- Connects a welding torch's clamp to the moving block of a small slide.
- Datum: the torch's axis seen from the front, and the clamp's underside; x right, z up.
- Clamp, in front: 80 wide, 48 high, two M6 threads in its back at x = 0, z = 12 and 36.
- Slide block, behind: 30 wide, centred at x = 30, z = 18 to 44. Four M5 screws come forward through it at x = 22 and 38, z = 24.5 and 37.5. Its face is 10 behind the clamp's.
- Above z = 48 the slide's cover passes 2.5 behind the block's face.
- Torch: 3 kg, its tip 573 below the datum; allow a 30 N sideways touch there.
- Spare fixing for an accessory: two M6 screws 40 apart, clear of the clamp.
- Make 20 a year.

Clamp and slide block sit side by side with 10 between their faces, so a flat 10 mm plate joins them. It is milled from 6061, which keeps the moving mass to 0.33 kg.

The clamp's screws come from behind through two 6.6 holes. The slide block's four M5 screws also come from behind, but end in threads in the plate, so nothing stands out under the clamp.

A 30 N touch at the tip gives 30 × 0.604 = 18 N m at the M5 group. Each screw sits 10.3 from the group's middle and takes about 440 N, which its preload holds by friction.

The plate is 102 wide and 138 high. Above the clamp it runs up in front of the slide's cover with a flat back, so it passes without touching. That upper field has two M6 threads for the accessory, drilled 5 and tapped through. Plain 6.6 holes couldn't hold it: the cover leaves 2.5 behind them, and even a thin M6 nut needs 3.2 and a socket head 6. The accessory's screws come from the front and must reach no more than 10 into the plate. A notch of 32 x 48 takes away the lower right corner, beyond the slide block.

The model, in CadQuery:

```python
"""Torch carrier. Here x = 0 is the middle of the plate's width, 27 right of the torch's axis; y points up from the clamp's underside, and z forward from the plate's back."""

import cadquery as cq


def grid(dx, dy, nx=2, ny=2, at=(0, 0)):
    """A centred rectangular pattern."""
    return [(at[0] + (i - (nx - 1) / 2) * dx, at[1] + (k - (ny - 1) / 2) * dy) for i in range(nx) for k in range(ny)]


CLEARANCE = {3: 3.4, 4: 4.5, 5: 5.5, 6: 6.6, 8: 9, 10: 11, 12: 13.5, 16: 17.5}
SLIDE_Z = 1616
NUT_BLOCK_X, NUT_BLOCK_SCREWS = 38, grid(16, 13, at=(0, -63))
CARRIER_X = 35
CARRIER_W = 102
CARRIER_T = 10
CARRIER_H = 138
CARRIER_SPARES = grid(0, 40, 1, 2, (38, 88))
TORCH_X = 8
CLAMP_Z = 1522
CLAMP_H = 48
CLAMP_BACK_SCREWS = grid(0, 24, 1)

notch_x = NUT_BLOCK_X + 16 - CARRIER_X
notch = (
    cq.Workplane("XY")
    .box(CARRIER_W / 2 - notch_x, CLAMP_H, CARRIER_T, centered=False)
    .translate((notch_x, 0, 0))
)

result = (
    cq.Workplane("XY")
    .box(CARRIER_W, CARRIER_H, CARRIER_T, centered=(True, False, False))
    .edges("|Z")
    .fillet(2)
    .cut(notch)
    .faces(">Z")
    .workplane(origin=(NUT_BLOCK_X - CARRIER_X, SLIDE_Z - CLAMP_Z, 0))
    .pushPoints(NUT_BLOCK_SCREWS)
    .hole(5)
    .faces(">Z")
    .workplane(origin=(TORCH_X - CARRIER_X, CLAMP_H / 2, 0))
    .pushPoints(CLAMP_BACK_SCREWS)
    .hole(CLEARANCE[6])
    .faces(">Z")
    .workplane(origin=(0, 0, 0))
    .pushPoints(CARRIER_SPARES)
    .hole(6)  # the slide's cover leaves no room for nuts or heads behind
)
```
